- Pushes a hardened cone up to 12.9 mm forward in a 30 mm air cylinder; up to 8 bar, 550 N. Datum: the piston's rearmost plane at rest.
- Rear stop: fixed hub, 16.6 mm across, face at +3.5. Round it lies a retaining ring, 26.6 mm inside, up to +0.44.
- Front stop: sleeve 14.6 inside and 20.8 outside, met when the piston's front face reaches +18.0.
- Cone: M10 × 1 thread, 8 deep, rear face at +10.1. It is screwed on while the piston is held.
- A 4.95 mm rod slides through the middle.
- Return spring: 25.4 outside, 1.5 wire, 42 N at most, 25.5 long at rest, front end at +28.5.
- Seals: O-rings 27 × 1.5 outside, 5 × 1.5 on the rod.
- Ring magnet 25 × 20 × 1.5 at the rear, read by a switch outside.
- 200 a year.

Length is scarce here, so the piston wraps round its neighbours. A 17.2 mm recess, 3.5 mm deep, swallows the fixed hub, and the magnet sits on a small nose that passes inside the retaining ring. The disc with nose is then only 5.1 mm high.

C360 brass is used because it is not magnetic and turns well. The outside is 29.92 mm.

The spring stands in a ring groove 2.1 mm deep, which centres it outside the stop's sleeve. The sleeve lands on the face inside that groove. The rod's seal lies further forward, in the root of the 13.5 mm stem, where there is wall for it.

The thrust reaches the stem through a 1.6 mm floor in front of the recess: 550 / (π × 13.5 × 1.6) = 8 MPa in shear. Bending governs: 8 bar on the disc outside the stem gives 0.8 × π × (15² − 6.75²) = 451 N, centred 4.65 mm out from the stem's edge. With the disc taken as a plain cantilever, that is 6 × 451 × 4.65 / (π × 13.5 × 1.6²) = 116 MPa. The thick rim round the recess lowers it, and half-hard C360 bar of this size yields at about 140 MPa or more, so the floor holds, but it must not be made thinner. The cone seats on a shoulder, with a thread relief 1.5 mm wide before it. A 3 mm cross slot in the rear face holds the piston while the cone is tightened.

The model, in CadQuery:

```python
"""Spread piston."""

import cadquery as cq

LEAD_IN = 0.3
EJECT_STROKE = 5
GROOVE_W = 2
GROOVE_DEPTH = 1.3
LAND = 0.8
SEAL_BAND = GROOVE_W + 2 * LAND
SPREAD_BORE = 30
PISTON_PLAY = 0.08  # on diameter; the hard coat of the bores takes 0.025 of it
SPREAD_MAGNET_BORE, SPREAD_MAGNET_T = 20, 1.5
GLUE_GAP = 0.06
FLOOR_Z = 2.5
EJECT_FOOT_H, EJECT_FRONT_LAND = 3.9, 1.1
EJECT_PISTON_H = EJECT_FOOT_H + LAND + GROOVE_W + EJECT_FRONT_LAND
DIVIDER_Z = FLOOR_Z + EJECT_PISTON_H + EJECT_STROKE
DIVIDER_PLUG_H = LAND + GROOVE_W
DIVIDER_FLANGE_T = 1.3
DIVIDER_POCKET_H = 4.2
DIVIDER_H = DIVIDER_POCKET_H + SEAL_BAND
STEP_Z = DIVIDER_Z + DIVIDER_PLUG_H
CIRCLIP_Z = STEP_Z + DIVIDER_FLANGE_T
SPREAD_PISTON_Z = CIRCLIP_Z + 0.2
SPREAD_NOSE_H = SPREAD_MAGNET_T  # carries the magnet, inside the circlip
SPREAD_KEY_W, SPREAD_KEY_DEPTH = 3, 1.2  # cross slot that holds the piston while the cone is tightened
SPREAD_PISTON_H = SPREAD_NOSE_H + SEAL_BAND
SPREAD_RECESS_D = 17.2
SPREAD_RECESS_H = DIVIDER_Z + DIVIDER_H - SPREAD_PISTON_Z  # the piston rests on the divider's hub
SPRING_SEAT_W = 3  # the spread spring stands in a ring groove at each end
PISTON_SEAT_D, PISTON_SEAT_DEPTH = 22.8, 2.1
STEM_D, STEM_L = 13.5, 5
STEM_THREAD = 10
STEM_THREAD_L = 6.5
STEM_RELIEF_D, STEM_RELIEF_W = 8.6, 1.5
STEM_SHOULDER = SPREAD_PISTON_H + STEM_L
ROD_D = 5


def half_section(points):
    """A section to revolve, from (diameter, z) points."""
    return cq.Workplane("XZ").polyline([(d / 2, z) for d, z in points]).close()


def groove(d0, d1, z, width=GROOVE_W):
    section = half_section([(d0, z), (d1, z), (d1, z + width), (d0, z + width)])
    return section.revolve(360, (0, 0, 0), (0, 1, 0))


C = LEAD_IN
SPREAD_PISTON_D = SPREAD_BORE - PISTON_PLAY
SPREAD_NOSE_D = SPREAD_MAGNET_BORE - GLUE_GAP
STEM_TOP = STEM_SHOULDER + STEM_THREAD_L
SPREAD_PISTON_OUTSIDE = [(STEM_THREAD - 4 * C, STEM_TOP), (STEM_THREAD, STEM_TOP - 2 * C), (STEM_THREAD, STEM_SHOULDER), (STEM_D - 2 * C, STEM_SHOULDER),
                         (STEM_D, STEM_SHOULDER - C), (STEM_D, SPREAD_PISTON_H), (SPREAD_PISTON_D, SPREAD_PISTON_H)]
SPREAD_PISTON_NOSE = [(SPREAD_NOSE_D - 2 * C, 0), (SPREAD_NOSE_D, C), (SPREAD_NOSE_D, SPREAD_NOSE_H), (SPREAD_PISTON_D - 2 * C, SPREAD_NOSE_H), (SPREAD_PISTON_D, SPREAD_NOSE_H + C)]
SPREAD_PISTON_RECESS = [(SPREAD_RECESS_D + 2 * C, 0), (SPREAD_RECESS_D, C), (SPREAD_RECESS_D, SPREAD_RECESS_H), (ROD_D + 2 * C, SPREAD_RECESS_H), (ROD_D, SPREAD_RECESS_H + C)]
SPREAD_ROD_SEAL_H = SPREAD_RECESS_H + 1.2

piston = (
    half_section(SPREAD_PISTON_OUTSIDE + SPREAD_PISTON_NOSE[::-1] + SPREAD_PISTON_RECESS + [(ROD_D, STEM_TOP)])
    .revolve(360, (0, 0, 0), (0, 1, 0))
    .cut(groove(SPREAD_BORE - 2 * GROOVE_DEPTH, SPREAD_BORE, SPREAD_NOSE_H + LAND))
    .cut(groove(0, ROD_D + 2 * GROOVE_DEPTH, SPREAD_ROD_SEAL_H))
    .cut(groove(STEM_RELIEF_D, STEM_D, STEM_SHOULDER, STEM_RELIEF_W))
    .cut(groove(PISTON_SEAT_D - SPRING_SEAT_W, PISTON_SEAT_D + SPRING_SEAT_W, SPREAD_PISTON_H - PISTON_SEAT_DEPTH, PISTON_SEAT_DEPTH))
    .cut(cq.Workplane("XY").box(SPREAD_BORE, SPREAD_KEY_W, SPREAD_KEY_DEPTH, centered=(True, True, False)))
)

result = piston
```
